Seven cables, the thickest 12 mm, cross a lab floor side by side in a band 85 mm wide, from a control cabinet to a test machine. This piece covers the stretch that ends at the machine. Measured from the machine's centreline, the machine's side is at 437 mm, and the stretch turns a right angle at 1,475 mm, where it is joined to a run 100 mm wide and 40 high that comes from the front. People will step on it, up to 100 kg on one shoe. The cables are laid first, so it must go over them. It is not fixed to the floor, and we need 12 a year.

The cables lie there already, so the duct is a channel turned upside down, standing on its two edges. A stock aluminium channel of 100 × 40 × 4 mm matches the run it joins and leaves 92 mm inside for the 85 mm band, with 36 mm of height.

A 1,000 N step across the top gives 1,000 × 92 / 8 = 11,500 N mm. Over 100 mm of length the 4 mm web has a modulus of 267 mm³, so it sees about 43 MPa, well within 6063-T6 away from the corner. Beside the mitre the weld softens the metal to a yield of about 65 MPa, which still bears a full step. A 3 mm web would see about 78 MPa, 13 MPa too much there, and could dent. The run from the front needs the same 4 mm walls, which is asked of its designer.

One end is square and starts 460 mm from the centreline, 23 mm short of the machine's side, so covers can be taken off without moving it. The other end is sawn at 45°, 1,015 mm away along the middle, and its rear edge is the longer one because the other run arrives from the front. The mitred joint is welded, so the corner stays closed without a separate fitting.

CAD program (FreeCAD, mm):

```python
"""Machine duct.

The origin is the middle of the top face at the square end, 460 from the machine's centreline.
Z runs away from the machine to the mitre, X points to the front and Y points down to the floor.
"""

import FreeCAD as App
import Part
from FreeCAD import Vector

CABINET_X = 1475
DUCT_WIDTH = 100
DUCT_HEIGHT = 40
DUCT_WALL = 4  # bears a step beside the weld, where 3 could dent
DUCT_END = 460


def block(x, y, z):
    """A box between the given spans."""
    return Part.makeBox(x[1] - x[0], y[1] - y[0], z[1] - z[0], Vector(x[0], y[0], z[0]))


def about(size, middle=0):
    return middle - size / 2, middle + size / 2


def duct(length, mitre):
    """A channel that lies on its edges over the cables; its end at z = length is mitred."""
    left, right = about(DUCT_WIDTH)
    outline = Part.makePolygon([
        Vector(left, 0, 0),
        Vector(right, 0, 0),
        Vector(right, 0, length + mitre * right),
        Vector(left, 0, length + mitre * left),
        Vector(left, 0, 0),
    ])
    outer = Part.Face(outline).extrude(Vector(0, DUCT_HEIGHT, 0))
    inner = block(about(DUCT_WIDTH - 2 * DUCT_WALL), (DUCT_WALL, DUCT_HEIGHT), (0, length + DUCT_WIDTH))
    return outer.cut(inner)


def make_machine_duct():
    return duct(CABINET_X - DUCT_END, -1)


result = make_machine_duct()
Part.show(result)
```
